- Upper half of a shovel's telescoping shaft.
- Datum: centre of the grip, measured along the shaft.
- Grip: a dished oval stem, 29.0 x 19.0 mm, fits inside to 82 mm and has a 4.1 mm cross hole at 32 mm. Its neck ends 20 mm out, on a 24 mm radius running along the short axis, leaning 10°: seen from the button's side with the grip up, it runs down to the left.
- Outer tube: bore 32.2 x 22.2 mm, long sides dished 2 mm. It begins at 242 mm when extended and moves up 204 mm to close.
- A sprung 8 mm button at 262 mm comes out through one end of the long axis. Its dome is 0.9 mm high, and its flank must stay guided when pressed under the outer tube.
- When closed, another lock inside the outer tube begins at 311 mm.
- Loads: 460 N at the grip in the long-axis direction; 1,000 N along the shaft.
- Ice, no oil; 20,000 a year.

The tube has to slide freely with ice about, yet carry 460 × 242 = 111 N m where the outer tube begins. I choose 6061-T6, extruded and then cold drawn, because the fit needs closer sizes than extrusion alone gives.

Outside it is 31.7 x 21.7 mm, for 0.25 mm of play a side. The wall is 1.2 mm: 111 N m over a section modulus of about 770 mm³ gives 145 MPa, against a yield near 275. With the button pressed under the outer tube, 0.55 mm of its flank still sits in the 8.4 mm guide hole. Bearing under 1,000 N is 1,000 / (8 × 1.2) = 104 MPa.

The tube ends at 306 mm. That gives 64 mm of overlap when extended and stays 5 mm clear of the other lock when closed. The upper end is coped to the neck's round with a 0.7 mm gap. Two 4.1 mm holes take a rivet through the stem.

The model, in FreeCAD:

```python
"""Inner tube."""

import math

import FreeCAD as App
import Part
from FreeCAD import Vector

OVAL_L = 35.6
BORE = 32.2, 22.2, 9  # of the outer tube, whose wall is 1.6 in the dishes, 1.7 at the ends and 2 in the corners
DISH, LOBE_Y = 2, 7
PLAY, INNER_WALL = 0.25, 1.2  # a side, between tubes that are cold drawn to +-0.1 on each size
INNER_BORE = PLAY + INNER_WALL  # depth under the outer tube's bore
INNER_FROM, INNER_TO = 12, 306
STEM_RIVET_AT = 32
LENGTH_LOCK_AT = 262
GUIDE_HOLE = 8.4
ARM_LEAN, ARM_END = 10, 85
COPE_AT, COPE_R, COPE_GAP = 19.7, 24, 0.7  # the inner tube is coped to the neck, and ends on the fillet at the stem's root
RIVET_HOLE = 4.1


def sin(degrees):
    return math.sin(math.radians(degrees))


def cos(degrees):
    return math.cos(math.radians(degrees))


def oval(sizes, depth=0.0):
    """The section that lies depth inside an oval."""
    length, width, lobe = sizes
    r, bulge = width / 2 - LOBE_Y - depth, (length - width) / 2 + LOBE_Y - lobe
    end = 2 * math.degrees(math.atan(bulge / LOBE_Y))
    side = 90 + 2 * math.degrees(math.atan(DISH / lobe))
    a, b, c = [(lobe + r * cos(t), LOBE_Y + r * sin(t)) for t in (end, (end + side) / 2, side)]
    points = [
        Vector(x, y, INNER_FROM)
        for x, y in (
            (a[0], -a[1]),
            (length / 2 - depth, 0),
            a,
            b,
            c,
            (0, LOBE_Y + r - DISH),
            (-c[0], c[1]),
            (-b[0], b[1]),
            (-a[0], a[1]),
            (depth - length / 2, 0),
            (-a[0], -a[1]),
            (-b[0], -b[1]),
            (-c[0], -c[1]),
            (0, DISH - LOBE_Y - r),
            (c[0], -c[1]),
            (b[0], -b[1]),
            (a[0], -a[1]),
        )
    ]
    arcs = [Part.Arc(*points[i:i + 3]).toShape() for i in range(0, len(points) - 1, 2)]
    return Part.Face(Part.Wire(arcs))


length = Vector(0, 0, INNER_TO - INNER_FROM)
tube = oval(BORE, PLAY).extrude(length).cut(oval(BORE, INNER_BORE).extrude(length))

# the guide hole goes through one wall, the stem's rivet through both
guide_hole = Part.makeCylinder(GUIDE_HOLE / 2, OVAL_L, Vector(0, 0, LENGTH_LOCK_AT), Vector(1, 0, 0))
stem_rivet_hole = Part.makeCylinder(RIVET_HOLE / 2, 2 * OVAL_L, Vector(-OVAL_L, 0, STEM_RIVET_AT), Vector(1, 0, 0))

# The round on which the neck ends, larger by the gap
cope = Part.makeCylinder(
    COPE_R + COPE_GAP, 4 * ARM_END, Vector(0, 2 * ARM_END, COPE_AT - COPE_R), Vector(0, -1, 0)
)
cope.rotate(Vector(0, 0, 0), Vector(1, 0, 0), ARM_LEAN)

result = tube.cut(guide_hole).cut(stem_rivet_hole).cut(cope)
Part.show(result)
```
